This piece connects a disposable pipette to its hand-held controller and houses the filter between them. Take the upper end face of the pipette's tube as datum: the tube is clear polystyrene, 9.8 mm outside and 7.84 mm in the bore, and the joint to it must be airtight. Above, the piece pushes into a soft rubber nose that narrows from 9.3 to 4.3 mm over 22 mm, and must seal there with no more than 15 N. The filter is a soft fibre cylinder, 6 mm across when free and 10 mm long, put in from the controller's end to sit from 0 to 10 mm above the datum; it works when squeezed by 10 to 20%, and must resist suction and 20 kPa of blow-out. A user may lean 2 N sideways on the pipette, 320.5 mm below the datum. Yearly need: 10 million.

Rubber seals best on a smooth face, so the mould's seam and gate lie at the top edge of a 10 mm collar and leave the stem clean. The piece is injection moulded in medical polystyrene, which welds to the tube.

The stem tapers from 8.1 to 7.7 mm over 21.5 mm. It touches the rubber 7 mm in and should seat near 12.5 mm, well before the collar arrives. Its bore narrows from 5.3 to 4.9 mm toward the mouth, so suction tightens the filter, and a 6.2 mm funnel lets it in. Blow-out pushes the filter the other way, toward the wider end, where only friction holds it against 20 kPa × 22 mm² = 0.44 N. That is not yet proved: push filters out of the first mouldings, and if any slips below 0.44 N, grind the mould's core down for a tighter bore.

Below the collar, a 6.5 mm spigot guides the piece in the tube. A band 0.20 to 0.24 mm over the bore and a ridge on the shoulder melt into the weld. The collar's top keeps a 0.65 mm flat for the welding horn.

The lean gives 2 × 323.5 / 42.6 mm³ = 15 MPa at the stem's root. The 0.3 mm fillet there roughly doubles it, so the root is the weak spot.

The model, in CadQuery:

```python
"""Mouthpiece. Along Z from the collar's underside."""

import cadquery as cq

BORE = 7.84  # of the tube, gauged to +-0.05
BAND_ROOT_D, BAND_END_D, BAND_L = BORE + 0.24, BORE + 0.2, 1  # shear joint
RIDGE_H, RIDGE_W = 0.3, 0.35  # energy director
TRAP_H, TRAP_W, TRAP_TAPER = 0.4, 0.35, 0.04  # groove between band and ridge that their melt fills
LEAD_L, LEAD_W = 0.6, 0.3  # entry chamfer of the spigot
COLLAR_D, COLLAR_L = 10, 3  # its flat top takes the welding horn
COLLAR_FOOT_D = 9.9
STEM_L = 21.5
STEM_END_D, STEM_ROOT_D = 7.7, 8.1  # standard 8 mm mouth end of a serological pipette, with draft
STEM_ROUND, STEM_FILLET = 0.5, 0.3
STEM_WALL = 1.4
MOUTH_D, MOUTH_LEAD = 6.2, 1.2  # funnel for the plug
MOUTH_SPIGOT_L = 6.5
PILOT_ROOT_D, PILOT_END_D = BORE - 0.1, BORE - 0.2
PILOT_BORE = 6.4
COLLAR_BORE, COLLAR_BORE_Z = 6.25, 2  # cores the collar out
MOUTH_L = COLLAR_L + STEM_L


def rims(piece, z):
    """The round edges at height z, from the axis outward."""
    return piece.edges("%CIRCLE").filter(lambda e: abs(e.Center().z - z) < 0.01).sort(lambda e: e.radius())


def weld_seat(z, way):
    """Ridge, flash groove and band at the shoulder at height z; way: 1 if the tube lies above it, -1 below."""
    root = BAND_ROOT_D / 2
    foot, floor = root + TRAP_W, z - way * TRAP_H
    return [(foot + RIDGE_W, z), (foot + RIDGE_W / 2, z + way * RIDGE_H), (foot, z),
            (foot - TRAP_TAPER, floor), (root + TRAP_TAPER, floor), (root, z), (BAND_END_D / 2, z + way * BAND_L)]


mouthpiece = (
    cq.Workplane("XZ")
    .polyline([
        (PILOT_END_D / 2 - LEAD_W, -MOUTH_SPIGOT_L),
        (PILOT_END_D / 2, LEAD_L - MOUTH_SPIGOT_L),
        (PILOT_ROOT_D / 2, -BAND_L - LEAD_W),
        *reversed(weld_seat(0, -1)),
        (COLLAR_FOOT_D / 2, 0),
        (COLLAR_D / 2, COLLAR_L),
        (STEM_ROOT_D / 2, COLLAR_L),
        (STEM_END_D / 2, MOUTH_L),
        (MOUTH_D / 2, MOUTH_L),
        (STEM_END_D / 2 - STEM_WALL, MOUTH_L - MOUTH_LEAD),
        (STEM_ROOT_D / 2 - STEM_WALL, COLLAR_L),
        (COLLAR_BORE / 2, COLLAR_BORE_Z),
        (PILOT_BORE / 2, -MOUTH_SPIGOT_L),
    ])
    .close()
    .revolve(360, (0, 0), (0, 1))
)
mouthpiece = rims(mouthpiece, COLLAR_L)[1].fillet(STEM_FILLET)
mouthpiece = rims(mouthpiece, MOUTH_L)[-1].fillet(STEM_ROUND)

result = mouthpiece
```
